This is the middle storey of a small steering servo. It carries the motor below and the gears above. Datum: z from the servo's underside, x from mid-length; all axes at y = 0.

- Outside 40.5 × 20 mm, z 6.5 to 26.7. A cover closes each end, sealed by 0.4 mm cord and aligned within 0.05 mm.
- Four 2 mm screws pass through at x ±17.75, y ±7.5.
- Motor, from below: 17 mm across, face at z 22, x 9.95. It has a 5 mm boss and a 1.54 mm locating hole at y 5.5. Its pinion, 3.85 mm across, reaches z 26.15.
- Potentiometer: 12 × 4.5 mm, base at z 18.2, x −10.25, 3 mm shaft upward. A 1.7 × 4 mm screw from below holds its 0.5 mm ear at x −2.25.
- Above it, a bearing of 6 mm bore, z 25.8 to 28.3, 190 N.
- Pin bush, 3.5 mm, z 22.4 to 24.3, x 0.65, 110 N.
- 2 mm pin from z 28.7, x 9.8, 30 N.
- First gear: 15.9 mm across, z 24.4 to 25.5, x 0.65.
- Second gear: 15.3 mm across, z 25.8 to 27, x 9.8, hollowed 8 mm wide from below up to z 30.6.
- Output gear: 17.4 mm across, teeth from z 27.3, x −10.25.
- Capacitor, from below: 5 mm across, up to z 14.8, x −2.2, y 5.8.
- Lead grommet: 7.4 mm wide, below z 6.5 at the −x end.
- 30,000 a year.

Two sets of parts enter from opposite ends, so I put a 1.3 mm deck between them. Everything is shaped to pull straight up or down from a mould, in glass-filled nylon.

From below come the potentiometer seat and the motor pocket. The pocket has at least 0.07 mm a side for glue and leaves 1.3 mm of outer wall. A 1.5 mm peg enters the motor's hole and takes its torque.

Above the deck, a hollow boss carries the bearing and lets the potentiometer shaft through. The pin at x 9.8 stands almost over the motor shaft, so a tower bridges the pinion and holds the pin above it. The boss and tower are cut away for the first gear, which slides in under the tower's nose.

Both end faces have a groove 0.3 mm deep, which squeezes the cord by a quarter and passes outside the screws. Tongues 0.9 mm high, with 0.02 mm of play, align the covers. The screw ways are cored from both ends.

The part in FreeCAD (millimetres):

```python
"""Middle case."""

import math
import FreeCAD as App
import Part
from FreeCAD import Vector

CASE_L, CASE_W, CORNER_R = 40.5, 20, 0.9
WALL = 1.2
DRAFT = 0.5
RIB_DRAFT = 0.7
SEAM_LOW, SEAM_HIGH = 6.5, 26.7
TONGUE_H, TONGUE_T, TONGUE_PLAY = 0.9, 0.85, 0.02  # tongues on the middle case locate both covers, and so keep bearings and pins in line
GLAND_IN = 1.05
GLAND_W = 0.5
GLAND_H = 0.3
GLAND_R = 1.4
MIDDLE_WALL = GLAND_IN + TONGUE_T
SCREW_X, SCREW_Y, COLUMN_R = 17.75, 7.5, 2
SCREW_CLEAR = 2.2
LEAD_IN, ROOT_R = 0.3, 0.25
NECK_W = 6
GROMMET_LIP = 0.7
MOTOR_CENTRES, SECOND_CENTRES, OUTPUT_CENTRES = 9.3, 9.15, 10.9


def involute(angle):
    return math.tan(angle) - angle


def mate(pinion, count, centres):
    """The wheel of so many teeth, shifted to run with the pinion at these centres."""
    module, teeth, pinion_shift, angle = pinion
    alpha, both = math.radians(angle), teeth + count
    working = math.acos(module * both / 2 * math.cos(alpha) / centres)
    shift = both * (involute(working) - involute(alpha)) / (2 * math.tan(alpha)) - pinion_shift
    return module, count, round(shift, 2), angle


def tip_d(gear):
    module, teeth, shift, angle = gear
    return module * (teeth + 2 + 2 * shift)


MOTOR_PINION = (0.3, 10, 0.5, 20)  # module, teeth, shift, angle
WHEEL_1 = mate(MOTOR_PINION, 53, MOTOR_CENTRES)
FACE_1 = 1.1
FACE_2 = 1.2
OUTPUT_FACE = 5
HAT_ROOF = 1.7
GEAR_GAP = 0.3
END_FLOAT = 0.1  # at each end of every gear, so that the case can't clamp it
PIN_D = 2
BUSH_D, BUSH_L, BUSH_PROUD, BUSH_TIGHT = 3.5, 1.9, 0.1, 0.03  # the bush stands BUSH_PROUD above the deck; its knurl, also 0.1 proud, bites into the plastic, whose hole is drawn plain
SEAT_PLAY = 0.02  # the rings that stand are a push fit in the plastic and are shut in by the cover
OUTPUT_X = -10.25
CENTRE_X = OUTPUT_X + OUTPUT_CENTRES
SECOND_X = CENTRE_X + SECOND_CENTRES
MOTOR_X = CENTRE_X + MOTOR_CENTRES
DECK_Z, DECK_T = 24.2, 1.3
WHEEL_1_Z = DECK_Z + BUSH_PROUD + END_FLOAT
WHEEL_2_Z = WHEEL_1_Z + FACE_1 + GEAR_GAP
OUTPUT_Z = WHEEL_2_Z + FACE_2 + GEAR_GAP
OUTPUT_TOP = OUTPUT_Z + OUTPUT_FACE
PINION_2_Z = OUTPUT_TOP - HAT_ROOF
DECK_BUSH_Z, SECOND_PIN_Z = DECK_Z + BUSH_PROUD - BUSH_L, 28.7
TOWER_R, TOWER_NOSE_R, PINION_ROOM_D, PINION_ROOM_Z = 3.4, 1.5, 4.5, 26.6
SLIDE_IN = 0.45  # gear 1 is lowered this far off its axis, beside the output boss, and slid under the tower's nose
WHEEL_NOTCH = 7.6
BEARING_BORE, BEARING_WIDTH = 6, 2.5  # MR106, one each side of the wheel: up to 190 N on each at stall, against a static rating of 218 N
HUB_H = 1.5
HUB_Z = OUTPUT_Z - HUB_H
SPIGOT_TOP = HUB_Z + BEARING_WIDTH - 2 * END_FLOAT  # of the deck's boss, which carries the lower bearing
RING_LAND = 0.45
MOTOR_D = 17
MOTOR_Z = 22
MOTOR_BOSS_D = 5
MOTOR_BOSS_H = 1.2
PEG_D = 1.5
PEG_Y = 5.5
PEG_L = 1
POT_D = 12
POT_H = 4.5
POT_SHAFT_D = 3
POT_EAR_X = 8
POT_EAR_T = 0.5
POT_Z = DECK_Z - DECK_T - POT_H - 0.2  # it seats on its ear alone
POT_SCREW_D, POT_SCREW_L, POT_PILOT = 1.7, 4, 1.4
POT_PLAY = 0.25  # it floats in its seat until the output gear has centred it
BULK_X = -2.2
BULK_Y = 5.8
BULK_ROOM_D = 5.8
BULK_ROOM_Z = 16
SCREWS = [(sx * SCREW_X, sy * SCREW_Y) for sx in (-1, 1) for sy in (-1, 1)]


def outline(z, inset, corner):
    """The case's plan at height z."""
    x, y = CASE_L / 2 - inset - corner, CASE_W / 2 - inset - corner
    centres = [(x, y), (-x, y), (-x, -y), (x, -y)]
    arcs = [Part.makeCircle(corner, Vector(cx, cy, z), Vector(0, 0, 1), 90 * i, 90 * (i + 1))
            for i, (cx, cy) in enumerate(centres)]
    edges = []
    for i, arc in enumerate(arcs):
        following = arcs[(i + 1) % 4]
        edges += [arc, Part.makeLine(arc.Vertexes[-1].Point, following.Vertexes[0].Point)]
    return Part.Wire(edges)


def block(z, amount, taper, inset=0, corner=None):
    """A drafted solid on the case's plan, narrowing away from z."""
    corner = corner or max(CORNER_R - inset, 0.4)
    lean = abs(amount) * math.tan(math.radians(taper))
    return Part.makeLoft([outline(z, inset, corner), outline(z + amount, inset + lean, corner - lean)], True, True)


def round_root(body, z):
    """The body with its edges at height z rounded."""
    return body.makeFillet(ROOT_R, [e for e in body.Edges if abs(e.CenterOfMass.z - z) < 0.01])


def discs(z, d, places, amount, taper, seam=None):
    """Drafted round solids of diameter d at z; their seams face the nearer long wall unless an angle is given."""
    near, far = d / 2, d / 2 - abs(amount) * math.tan(math.radians(taper))
    low, high = (near, far) if amount > 0 else (far, near)
    cones = []
    for x, y in places:
        cone = Part.makeCone(low, high, abs(amount), Vector(x, y, min(z, z + amount)))
        angle = 90 * ((y > 0) - (y < 0)) if seam is None else seam
        cones.append(cone.rotated(Vector(x, y, 0), Vector(0, 0, 1), angle))
    return cones


def patch(z, x0, x1, width, amount):
    """A drafted rib or pad."""
    wires = []
    for height, lean in ((z, 0), (z + amount, abs(amount) * math.tan(math.radians(RIB_DRAFT)))):
        a, b, y = x0 + lean, x1 - lean, width / 2 - lean
        wires.append(Part.makePolygon([Vector(a, -y, height), Vector(b, -y, height), Vector(b, y, height),
                                       Vector(a, y, height), Vector(a, -y, height)]))
    return Part.makeLoft(wires, True, True)


def turned(points, x=0, y=0, side=1):
    """The solid of revolution of (radius, z) points about an upright axis at x, y."""
    corners = [Vector(x + side * r, y, z) for r, z in points]
    face = Part.Face(Part.makePolygon(corners + corners[:1]))
    return face.revolve(Vector(x, y, 0), Vector(0, 0, 1), 360)


def seam_gland(z, way):
    """The groove for a seam's O-ring; it passes outside the screws."""
    up = Vector(0, 0, way * GLAND_H)
    outer = Part.Face(outline(z, GLAND_IN - GLAND_W, GLAND_R + GLAND_W)).extrude(up)
    return outer.cut(Part.Face(outline(z, GLAND_IN, GLAND_R)).extrude(up))


def tongues(z, way, inset, gaps):
    """A rim with a lead-in, open at the screw columns and at the gaps, which are (x0, x1, width)."""
    land, clear = TONGUE_H - LEAD_IN, COLUMN_R + 0.4
    low = min(z, z + way * TONGUE_H)
    rim = block(z, way * land, DRAFT, inset)
    rim = rim.fuse(block(z + way * land, way * LEAD_IN, 30, inset + 0.01))
    openings = [Part.makeBox(2 * clear, 2 * clear, TONGUE_H, Vector(x - clear, y - clear, low)) for x, y in SCREWS]
    for x0, x1, width in gaps:
        openings.append(Part.makeBox(x1 - x0, width, TONGUE_H, Vector(x0, -width / 2, low)))
    return rim.cut(openings)


def screw_ways(z, way):
    """Each screw's way is cored from both ends."""
    return discs(z, SCREW_CLEAR + 0.1, SCREWS, way * (SEAM_HIGH - SEAM_LOW) / 2, DRAFT)


def middle_case_skin():
    """The outside, with the gear deck and what stands on it."""
    top, tower_top = SEAM_HIGH + TONGUE_H, PINION_2_Z - END_FLOAT
    r, shoulder, tip = (BEARING_BORE - SEAT_PLAY) / 2, HUB_Z - END_FLOAT, tip_d(WHEEL_1)
    end, half = CASE_L / 2, WHEEL_NOTCH / 2
    skin = block(SEAM_LOW, SEAM_HIGH - SEAM_LOW, DRAFT)
    skin = skin.fuse(tongues(SEAM_HIGH, 1, WALL + TONGUE_PLAY, [(OUTPUT_X - half, OUTPUT_X + half, CASE_W), (-end, OUTPUT_X, WHEEL_NOTCH), (CENTRE_X - 3, CENTRE_X + 3, CASE_W)]))
    skin = skin.fuse(tongues(SEAM_LOW, -1, GLAND_IN, [(MOTOR_X - 4, SCREW_X, CASE_W), (MOTOR_X, end, 5), (BULK_X - 2, BULK_X + 2, CASE_W), (-end, OUTPUT_X, NECK_W + 2 * GROMMET_LIP + 0.4)]))
    skin = skin.cut([seam_gland(SEAM_HIGH, -1)] + screw_ways(SEAM_HIGH, -1))
    # for the first two gears; the well's own corners are lost in the screw columns
    well = round_root(block(top, DECK_Z - top, DRAFT, WALL + TONGUE_PLAY + TONGUE_T, 1), DECK_Z)
    well = well.cut(discs(DECK_Z, 2 * COLUMN_R + 0.1, SCREWS, SEAM_HIGH - DECK_Z, DRAFT))
    skin = skin.cut(well)
    # Output boss, and tower over the motor pinion; they and the walls are relieved for gear 1
    boss = turned([(0, DECK_Z), (r + 1, DECK_Z), (r + 0.9, shoulder - 0.5), (r + RING_LAND, shoulder - 0.3), (r + RING_LAND, shoulder),
                   (r, shoulder), (r, SPIGOT_TOP - LEAD_IN), (r - 0.15, SPIGOT_TOP), (0, SPIGOT_TOP)], OUTPUT_X)
    tower = turned([(0, DECK_Z), (TOWER_R, DECK_Z), (TOWER_R - 0.05, PINION_ROOM_Z + 1), (TOWER_R - 1, PINION_ROOM_Z + 2), (TOWER_R - 1.1, tower_top), (0, tower_top)], SECOND_X, side=-1)
    skin = skin.fuse([boss, tower])
    for d, x in ((tip + 0.6, CENTRE_X - 0.1), (tip + 0.4, CENTRE_X - SLIDE_IN + 0.1)):
        skin = skin.cut(discs(tower_top, d, [(x, 0)], DECK_Z - tower_top, DRAFT, seam=45))
    skin = skin.fuse(discs(DECK_Z, 2 * TOWER_NOSE_R + 0.04, [(SECOND_X, 0)], tower_top - DECK_Z, DRAFT))
    for x, d, floor, mouth in ((CENTRE_X, BUSH_D - BUSH_TIGHT, DECK_BUSH_Z, DECK_Z), (SECOND_X, PIN_D, SECOND_PIN_Z, tower_top)):
        skin = skin.cut(turned([(0, floor), (d / 2, floor), (d / 2, mouth - LEAD_IN), (d / 2 + 0.15, mouth), (0, mouth)], x))
    return skin.removeSplitter()


def cradle_plan(z, radius, inset):
    """The curved wall of the motor pocket, with a straight strip to each side wall."""
    radius, left, right, y = radius - inset, 6.3 - inset, 5 + inset, CASE_W / 2 - inset
    meet = math.sqrt(radius ** 2 - left ** 2)
    points = [Vector(MOTOR_X - dx, dy, z) for dx, dy in
              ((left, meet), (left, y), (right, y), (right, -y), (left, -y), (left, -meet))]
    arc = Part.Arc(points[-1], Vector(MOTOR_X - radius, 0, z), points[0]).toShape()
    return Part.Wire([arc] + Part.makePolygon(points).Edges)


def middle_case_room():
    """What is cored from below: motor pocket, potentiometer seat and screw holes."""
    ceiling, mouth, cradle_z = DECK_Z - DECK_T, SEAM_LOW - TONGUE_H, 11
    pocket_r, pilot_r, ear_x = MOTOR_D / 2 + 0.07, MOTOR_BOSS_D / 2 + 0.02, OUTPUT_X + POT_EAR_X  # a glue line round the can, a push fit on its boss
    lean = (ceiling - cradle_z) * math.tan(math.radians(RIB_DRAFT))
    cradle = Part.makeLoft([cradle_plan(ceiling, pocket_r + 1.3, 0), cradle_plan(cradle_z, pocket_r + 1.3, lean)], True, True)
    # the room's own corners are lost in the screw columns
    room = round_root(block(mouth, ceiling - mouth, DRAFT, MIDDLE_WALL, 1), ceiling)
    room = room.cut(discs(ceiling, 2 * COLUMN_R + 0.4, SCREWS, SEAM_LOW - ceiling, RIB_DRAFT))
    room = room.cut(cradle)
    room = room.fuse(discs(ceiling, 2 * pocket_r, [(MOTOR_X, 0)], SEAM_LOW - ceiling, -DRAFT, seam=45))
    room = room.fuse(discs(SEAM_LOW, BULK_ROOM_D, [(BULK_X, BULK_Y)], BULK_ROOM_Z - SEAM_LOW, DRAFT, seam=45))
    for d, place, foot in [(MOTOR_BOSS_D + 3, (MOTOR_X, 0), MOTOR_Z),
                           (PEG_D + 1, (MOTOR_X, PEG_Y), MOTOR_Z),
                           (BUSH_D + 2 * WALL, (CENTRE_X, 0), MOTOR_Z),
                           (POT_D + 2.2, (OUTPUT_X, 0), POT_Z + 1.6)]:
        room = room.cut(discs(ceiling, d, [place], foot - ceiling, RIB_DRAFT))
    for x0, x1, width, foot in [(CENTRE_X, CASE_L / 2, WALL, MOTOR_Z),
                                (MOTOR_X - WALL / 2, MOTOR_X + WALL / 2, CASE_W, MOTOR_Z),
                                (ear_x - POT_SCREW_D, CENTRE_X, 2 * POT_SCREW_D, POT_Z + POT_EAR_T)]:
        room = room.cut(patch(ceiling, x0, x1, width, foot - ceiling))
    room = room.cut(turned([(0, MOTOR_Z), (PEG_D / 2, MOTOR_Z), (PEG_D / 2, MOTOR_Z - PEG_L + LEAD_IN), (PEG_D / 2 - LEAD_IN, MOTOR_Z - PEG_L), (0, MOTOR_Z - PEG_L)], MOTOR_X, PEG_Y))
    r, shaft_r = (POT_D + POT_PLAY) / 2, (POT_SHAFT_D + POT_PLAY) / 2
    room = room.fuse(turned([(0, POT_Z + 1.6), (r + 0.2, POT_Z + 1.6), (r + 0.03, POT_Z + 1.6 + LEAD_IN), (r, ceiling), (shaft_r + 0.1 + LEAD_IN, ceiling),
                             (shaft_r + 0.1, ceiling + LEAD_IN), (shaft_r, SPIGOT_TOP - 1), (shaft_r, SPIGOT_TOP), (0, SPIGOT_TOP)], OUTPUT_X))
    room = room.fuse(turned([(0, MOTOR_Z), (pilot_r + LEAD_IN, MOTOR_Z), (pilot_r, MOTOR_Z + LEAD_IN), (pilot_r, MOTOR_Z + MOTOR_BOSS_H + 0.1),
                             (PINION_ROOM_D / 2, MOTOR_Z + MOTOR_BOSS_H + 0.1), (PINION_ROOM_D / 2 - 0.05, PINION_ROOM_Z), (0, PINION_ROOM_Z)], MOTOR_X))
    room = room.fuse(Part.makeCone(POT_PILOT / 2, POT_PILOT / 2 - 0.04, POT_SCREW_L + 0.2, Vector(ear_x, 0, POT_Z + POT_EAR_T)))
    room = room.fuse([seam_gland(SEAM_LOW, 1)] + screw_ways(SEAM_LOW, 1))
    return room.removeSplitter()


result = middle_case_skin().cut(middle_case_room()).removeSplitter()
Part.show(result)
```
